Design the root fitting of a drone's folding arm. Datum: the root point on the arm's axis, x outward along the arm, which rises 2 degrees from level. It bears on a vertical cage face through the root, beside an opening 19.4 wide, within 25.5 mm to each side. It turns on a 6 mm pin, 22.5 out and 37 below the root measured level, in two flanged 6 x 8 mm bushes between lugs 22.4 apart. It folds down 95 degrees against a ledge 14 mm below and 8.5 inboard of the pin.

It holds a 30 mm carbon tube from x 6, with a 3.2 mm notch in its end and an M4 cross bolt at x 50. Three leads run inside. A flat steel latch tongue, 10 x 3 mm with three 4 mm holes, sticks out of the root at z 19.5. The rotor lifts with 111 N at x 478. 2,400 yearly, used wet.

The rotor's 111 N acts 455 mm beyond the pin, so the root takes 51 N m. A flange 50 mm wide passes this to the cage's face. It touches beside the opening up to about 67 mm above the pin, where the push is some 760 N. Its face is cut 2 degrees off square to the tube, so that it lies flat.

Glass-filled nylon is moulded round the steel tongue and flows through three holes in it, which locks it in. The sleeve is 60 mm long and flares towards the root. The tube enters 54 mm: its outer 24 sit in a round bonded seat, the rest on ribs in a hollow that keeps the walls even. A key in the tube's notch sets its angle.

A rib above and a keel below stiffen the sleeve. The knuckle is 20 mm wide, its bore reamed to 8 mm for the bushes. A heel on it meets the ledge at 95 degrees.

The model, in CadQuery:

```python
"""Socket."""

import cadquery as cq
from math import cos, radians, sin, tan

DRAFT = 1
UPRIGHT_WALL = 3
PIN_X = 22.5
PIN_Z = -37
KNUCKLE_R = 8.5
KNUCKLE_HALF = 10
HEEL_L = 17
HEEL_HALF = 7
BUSH_D = 8
CATCH_SPARE = 1.5
SECOND_SPARE = 0.3
TONGUE_Z, TONGUE_T, TONGUE_HALF, TONGUE_CREST, TONGUE_TIP, TONGUE_TAIL = 19.5, 3.04, 5, 9.2, -21, 47.5
TONGUE_HOLES, TONGUE_HOLE_D = (12, 24, 40), 4  # the socket is moulded through them
BARB_WEDGE, BARB_STAGGER, BARB_LAND, RAMP_LEAD = 10, 1.5, 0.8, 0.8  # each ramp starts so far inside the nose of its latch bolt in the cage
BOLT_T = 3.04
BOLT_X = -9
BOLT_NOSE = TONGUE_HALF + CATCH_SPARE
PAD_IN = 27
DIHEDRAL, FOLD = 2, 95
TUBE_D = 30
TUBE_START = 6
SOCKET_L, SOCKET_ROOT_R, SOCKET_R, SOCKET_SEAT = 60, 24.5, 19, 36
RIB_HALF, RIB_TOP, KEEL_HALF, KEEL_BOTTOM = 8.5, 32, 11, -26
CROSS_BOLT_X, CROSS_BOLT_HALF, CROSS_HOLE = 50, 19.6, 4.2
ROOT_KEY_W, ROOT_KEY_L = 3, 4  # a key in the socket stops and clocks the tube by a notch in its end
GLUE_WAY_ANGLES, GLUE_WAY_D, GLUE_WAY_L = (-19, 19), 3, 13  # two grooves under the rib take up spare adhesive


def polar(r, angle, side=0):
    """The point r out at that angle, and side to the left of it."""
    a = radians(angle)
    return r * cos(a) - side * sin(a), r * sin(a) + side * cos(a)


def slope(angle):
    return tan(radians(angle))


def outline(points):
    """A sketch with these corners; a third number rounds that corner."""
    corners = [p[:2] for p in points]
    sketch = cq.Sketch().polygon([*corners, corners[0]])
    for x, y, r in (p for p in points if len(p) == 3):
        sketch = sketch.reset().vertices(cq.selectors.NearestToPointSelector((x, y, 0))).fillet(r)
    return sketch.reset()


def both_ways(sketch, half, plane="XZ", taper=0):
    """The sketch extruded by half to each side of its plane."""
    work = cq.Workplane(plane).placeSketch(sketch)
    return work.extrude(half, taper=taper).union(work.extrude(-half, taper=taper))


def make_catch_tongue():
    """Flat, as cut: x runs along the arm from its root. Two sprung latch bolts in the cage catch behind its barbs. The barb on the left is the first to bear; the latch bolt on the right rests on a shoulder."""
    seat = (BOLT_X - BOLT_T) / cos(radians(DIHEDRAL)) + (TONGUE_Z - TONGUE_T / 2) * slope(DIHEDRAL)  # where it meets the back of the bolt's nose

    def side(way, deeper, wedge, neck, spare):
        root, crest = (seat - deeper - (y - BOLT_NOSE) * slope(wedge) for y in (neck, TONGUE_CREST))
        return [(root, way * neck, 0.6), (crest, way * TONGUE_CREST), (crest - BARB_LAND, way * TONGUE_CREST), (TONGUE_TIP, way * (BOLT_NOSE - spare - RAMP_LEAD), 1)]

    shoulder = [(-UPRIGHT_WALL, -TONGUE_HALF, 2), (BOLT_X + 2, -BOLT_NOSE, 2)]
    plan = outline([(TONGUE_TAIL, -TONGUE_HALF, 2), *shoulder, *side(-1, BARB_STAGGER, 0, BOLT_NOSE, SECOND_SPARE), *side(1, 0, BARB_WEDGE, TONGUE_HALF, CATCH_SPARE)[::-1], (TONGUE_TAIL, TONGUE_HALF, 2)])
    return (
        cq.Workplane("XY")
        .placeSketch(plan)
        .extrude(TONGUE_T)
        .faces(">Z")
        .workplane(origin=(0, 0, 0))
        .pushPoints([(x, 0) for x in TONGUE_HOLES])
        .hole(TONGUE_HOLE_D)
    )


# the upright plane of the cage's level frame, seen from the rising arm
LEVEL = cq.Plane((0, 0, 0), (cos(radians(DIHEDRAL)), 0, -sin(radians(DIHEDRAL))), (0, -1, 0))


def along_x(points):
    """A body of revolution about x, from its half section (x, radius)."""
    return cq.Workplane("XY").placeSketch(outline(points)).revolve(360, (0, 0, 0), (1, 0, 0))


def socket_outside():
    """Flared sleeve with the flange that bears on the cage's face beside the opening, the top rib, the keel, and the knuckle with its heel."""
    sleeve = along_x([(-3, 0), (-3, SOCKET_ROOT_R + 0.4), (40, SOCKET_R + 0.3, 60), (SOCKET_L, SOCKET_R - 0.2, 1.2), (SOCKET_L, 0)])
    rib = outline([(-3, 0), (-3, RIB_TOP), (11, RIB_TOP, 8), (SOCKET_L - 0.6, SOCKET_R + 0.6, 1.5), (SOCKET_L - 0.6, 0)])
    keel = outline([(-3, 0), (-3, KEEL_BOTTOM), (SOCKET_L - 2, KEEL_BOTTOM + 1, 3), (SOCKET_L - 2, 0)])
    flange = outline([(-3, -18.5), (3.4, -18.5), (3.4, RIB_TOP - 1), (-3, RIB_TOP - 1)])
    heel_way, drop = 90 - FOLD, KNUCKLE_R
    heel = [(PIN_X + x, PIN_Z + z) for x, z in (polar(0, -heel_way, -drop + 0.01), polar(HEEL_L, -heel_way, -drop + 0.01))]
    web = outline([(5, KEEL_BOTTOM + 2.5), (PIN_X - 6, PIN_Z - 4), heel[0], (*heel[1], 2), (SOCKET_L - 5, KEEL_BOTTOM + 4)])
    sole = outline([(PIN_X + x, PIN_Z + z) for x, z in (polar(along, -heel_way, up - drop + 0.01) for along, up in ((3, 0), (HEEL_L - 0.5, 0), (HEEL_L - 0.5, 3), (3, 3)))])
    bolt_seat = cq.Sketch().push([(CROSS_BOLT_X, 0)]).circle(5.4)  # seats of the cross bolt
    knuckle = cq.Sketch().push([(PIN_X, PIN_Z)]).circle(KNUCKLE_R - 0.2)
    struts = cq.Sketch().push([(PIN_X + x, PIN_Z + 8) for x in (-6, 6)]).rect(2.8, 10)
    return (
        both_ways(flange, PAD_IN - CATCH_SPARE - 0.4, taper=DRAFT)
        .intersect(cq.Workplane(obj=cq.Solid.makeCone(RIB_TOP, RIB_TOP - 1, 12, cq.Vector(-6, 0, 0), cq.Vector(1, 0, 0))))
        .union(sleeve)
        .union(both_ways(rib, RIB_HALF, taper=5))
        .union(both_ways(keel, KEEL_HALF, taper=2))
        .cut(cq.Workplane(LEVEL).center(-5, 0).box(10, 90, 80))
        .union(both_ways(bolt_seat, CROSS_BOLT_HALF, taper=2))
        .union(both_ways(web, 1.8, LEVEL))
        .union(both_ways(sole, HEEL_HALF, LEVEL, taper=0.6))
        .union(both_ways(knuckle, KNUCKLE_HALF, LEVEL, taper=DRAFT))
        .union(both_ways(struts, KNUCKLE_HALF - 0.4, LEVEL, taper=DRAFT))
    )


def socket_seat():
    """The bore in which the tube is bonded. Its mouth has a lead-in, and a shallow way runs along its floor to the key."""
    r, key = TUBE_D / 2 + 0.05, TUBE_START + ROOT_KEY_L
    mouth = r + (SOCKET_L - SOCKET_SEAT) * slope(0.55)
    bore = along_x([(SOCKET_SEAT, 0), (SOCKET_SEAT, r), (SOCKET_L - 0.6, mouth), (SOCKET_L, mouth + 0.6), (SOCKET_L, 0)])
    way = outline([(key, -10), (key, -r), (SOCKET_L, -r - (SOCKET_L - key) * slope(0.55)), (SOCKET_L, -9)])
    seat = both_ways(way, ROOT_KEY_W / 2 + 0.5).union(bore)
    glue_way = cq.Workplane(obj=cq.Solid.makeCone(GLUE_WAY_D / 2 - 0.15, GLUE_WAY_D / 2, GLUE_WAY_L, cq.Vector(SOCKET_L - GLUE_WAY_L, 0, r), cq.Vector(1, 0, 0)))
    for angle in GLUE_WAY_ANGLES:
        seat = seat.union(glue_way.rotate((0, 0, 0), (1, 0, 0), angle))
    return seat


def socket_room():
    """The hollow that opens to the root. Four ribs in it carry the tube's end, a broad one the tongue, and one in the keel the key."""
    r, cover = TUBE_D / 2 + 0.05, TONGUE_Z + TONGUE_T / 2 + 2.5
    room = along_x([(-2, 0), (-2, SOCKET_ROOT_R - 3.2), (SOCKET_SEAT, r + 1), (SOCKET_SEAT, 0)])
    pockets = [([(-2, cover), (-2, RIB_TOP - 3), (10, RIB_TOP - 3.3), (27, cover + 1.7), (27, cover + 0.3)], RIB_HALF - 3),
               ([(-2, -10), (-2, KEEL_BOTTOM + 3.2), (54, KEEL_BOTTOM + 4.4), (54, -18), (SOCKET_SEAT - 0.01, -17.6), (SOCKET_SEAT - 0.01, -10)], KEEL_HALF - 3.2)]
    ribs = [(angle, r, 2.4, SOCKET_SEAT + 1) for angle in (55, 135, 225, 305)] + [(0, r, 2 * RIB_HALF - 1.5, SOCKET_SEAT + 1), (180, r - 1.4, ROOT_KEY_W - 0.2, SOCKET_L - 5)]
    for side, half in pockets:
        plan = outline([(-3, -half - 0.2), (56, -half + 0.5), (56, half - 0.5), (-3, half + 0.2)])
        room = room.union(both_ways(outline(side), half + 1).intersect(both_ways(plan, 40, "XY")))
    for angle, crest, width, end in ribs:
        rib_side = outline([(-3, crest + (SOCKET_SEAT + 3) * slope(0.55)), (end, crest - (end - SOCKET_SEAT - 1) * slope(0.55)), (end, cover - 0.5), (-3, cover - 0.5)])
        rib_plan = outline([(-4, -width / 2), (end + 1, -width / 2 - end * slope(0.6)), (end + 1, width / 2 + end * slope(0.6)), (-4, width / 2)])
        rib = both_ways(rib_side, RIB_HALF + 1).intersect(both_ways(rib_plan, 30, "XY"))
        room = room.cut(rib.rotate((0, 0, 0), (1, 0, 0), angle))
    return room


def make_socket():
    pin_hole = cq.Sketch().push([(PIN_X, PIN_Z)]).circle(BUSH_D / 2)
    cross_hole = cq.Sketch().push([(CROSS_BOLT_X, 0)]).circle(CROSS_HOLE / 2)
    return (
        socket_outside()
        .cut(socket_room())
        .cut(socket_seat())
        .cut(make_catch_tongue().translate((0, 0, TONGUE_Z - TONGUE_T / 2)))
        .cut(both_ways(pin_hole, KNUCKLE_HALF, LEVEL))
        .cut(both_ways(cross_hole, 25))
    )


result = make_socket()
```
